This is the axle of a right-hand downhill pedal. It screws into the crank and the platform spins on it. Positions run along the axis from the cleat centre, outboard positive.

- Crank: face at -57 mm; 9/16 in x 20 TPI right-hand thread, 12 mm deep; driven from its end by an 8 mm hexagon key.
- Plain bush: bore 10.04 mm, from -33 to -23 mm. A shaft seal's lip runs on the same diameter at -34 mm.
- Dust seal: grips an 11 mm diameter from -40.3 to -38.6 mm.
- Ball bearing: 6 mm bore, 23 to 28 mm, inner ring 8.2 mm outside, clamped by an M5 x 0.5 nut 2.5 mm thick.
- A cap closes the space at 32 mm.
- A separate sleeve, 10 mm bore (10.7 mm at its mouths), turns round the spindle between ±22.15 mm and must not touch it.
- Load: 1,500 N down at 0; 90 kg riders daily.
- Wet, muddy use. 20,000 a year.

Bending decides this part. At -35 mm, where the journal begins, 1,500 × 35 / 97 = 541 MPa, so I use 42CrMo4, hardened and tempered. A 90 kg rider gives about 320 MPa there.

The blank is cold forged with its 8.1 mm socket, and the crank thread is rolled. Relief and tip are turned, the two journals ground after hardening, and the whole piece black zinc-nickel plated.

The diameter follows the moment: 12.5 mm behind the flange, 11 mm under the dust seal, then a short taper with a 10 mm radius leads into the 9.96 mm journal. Between the bearings it drops to 9 mm, which leaves 0.5 mm of radial room inside the sleeve. A 7.5 mm shoulder backs the bearing's inner ring without reaching the outer one.

A 2 mm relief behind the crank thread lets the 17.5 mm flange seat. The tip ends at 31.7 mm, just short of the cap.

CAD program (OpenSCAD, mm):

```openscad
// Spindle.

$fn = 96;

EPS = 0.01;
LEAD_IN = 0.3;
BUSH_PLAY = 0.08;
BEARING_X = 23;  // the shoulder for the bushing inboard, and for the ball bearing outboard
BUSH_BORE = 10;
BEARING_BORE = 6;
BEARING_L = 5;
NUT_X = BEARING_X + BEARING_L;
NUT_D = 5;
CRANK_X = 57;
CRANK_D = 14.29;
CRANK_L = 12;
// clears the crank's thread, so that the flange seats
RELIEF_D = 12.6;
RELIEF_L = 2;
RELIEF_R = 0.8;
// takes an 8 mm key; ISO 4762 gives 8.025 to 8.175
KEY_AF = 8.1;
KEY_DEPTH = 8;
FLANGE_D = 17.5;
FLANGE_L = 1.6;
NECK_D = 12.5;
NECK_R = 2.5;
NECK_X = 44.5;
// the neck stays this thick under the dust seal, and blends into the journal inside the hub
LAND_D = 11;
LAND_X = 37.8;
BLEND_X = 35;
BLEND_R = 10;
JOURNAL_D = BUSH_BORE - BUSH_PLAY / 2;
JOURNAL_X = 22.8;
WAIST_D = 9;
WAIST_X = 16;
SHANK_D = 7.5;
SHANK_X = 20;
// a sliding fit once plated
SEAT_D = BEARING_BORE - 0.02;
SEAT_END_X = NUT_X - 0.5;
TIP_RELIEF_D = 4.3;
TIP_RELIEF_L = 1;
TIP_X = 31.7;


function xy(c) = [c[0], c[1]];
function unit(v) = v / norm(v);

// The arc of radius r that rounds corner b between a and c.
function fillet(a, b, c, r) =
    let (
        u = unit(a - b),
        v = unit(c - b),
        half = acos(u * v) / 2,
        centre = b + unit(u + v) * r / sin(half),
        start = b + u * r / tan(half) - centre,
        from = atan2(start[1], start[0]),
        turn = 180 - 2 * half,
        sweep = cross(u, v) < 0 ? turn : -turn,
        steps = max(2, ceil($fn * turn / 360))
    )
    [for (i = [0:steps]) centre + r * [cos(from + sweep * i / steps), sin(from + sweep * i / steps)]];

// Outline points from corners [x, y] or [x, y, radius]; the first and last corners stay sharp.
function rounded(corners) = [
    for (i = [0:len(corners) - 1])
        let (c = corners[i])
        each len(c) == 3
            ? fillet(xy(corners[i - 1]), xy(c), xy(corners[i + 1]), c[2])
            : [c]
];

// A solid of revolution about X from corners [x, radius] or [x, radius, fillet].
module turned(profile) {
    rotate([90, 0, 90])
        rotate_extrude()
            polygon([for (p = rounded(profile)) [p[1], p[0]]]);
}

// From the crank end to the tip.
function spindle_profile() =
    let (
        end = -CRANK_X - CRANK_L,
        neck = -CRANK_X + FLANGE_L,
        thread = SEAT_END_X + TIP_RELIEF_L
    )
    [
        [end, 0],
        [end, CRANK_D / 2 - 0.9],
        [end + 0.9, CRANK_D / 2],
        [-CRANK_X - RELIEF_L, CRANK_D / 2],
        [-CRANK_X - RELIEF_L, RELIEF_D / 2, RELIEF_R],
        [-CRANK_X, RELIEF_D / 2, RELIEF_R],
        [-CRANK_X, FLANGE_D / 2, 0.4],
        [neck, FLANGE_D / 2, 0.8],
        [neck + 1.2, NECK_D / 2, NECK_R],
        [-NECK_X, LAND_D / 2, BLEND_R],
        [-LAND_X, LAND_D / 2],
        [-BLEND_X, JOURNAL_D / 2, BLEND_R],
        [-JOURNAL_X, JOURNAL_D / 2],
        [-JOURNAL_X + 2, WAIST_D / 2],
        [WAIST_X, WAIST_D / 2],
        [SHANK_X, SHANK_D / 2],
        [BEARING_X, SHANK_D / 2],
        [BEARING_X, SEAT_D / 2],
        [SEAT_END_X - 0.1, SEAT_D / 2],
        [SEAT_END_X, SEAT_D / 2 - 0.1],
        [SEAT_END_X, TIP_RELIEF_D / 2],
        [thread, TIP_RELIEF_D / 2],
        [thread, NUT_D / 2],
        [TIP_X - LEAD_IN, NUT_D / 2],
        [TIP_X, NUT_D / 2 - LEAD_IN],
        [TIP_X, 0]
    ];

module key() {
    translate([-CRANK_X - CRANK_L - EPS, 0, 0])
        rotate([90, 0, 90])
            cylinder(d = KEY_AF / cos(30), h = KEY_DEPTH + EPS, $fn = 6);
}

module spindle() {
    difference() {
        turned(spindle_profile());
        key();
    }
}

spindle();
```
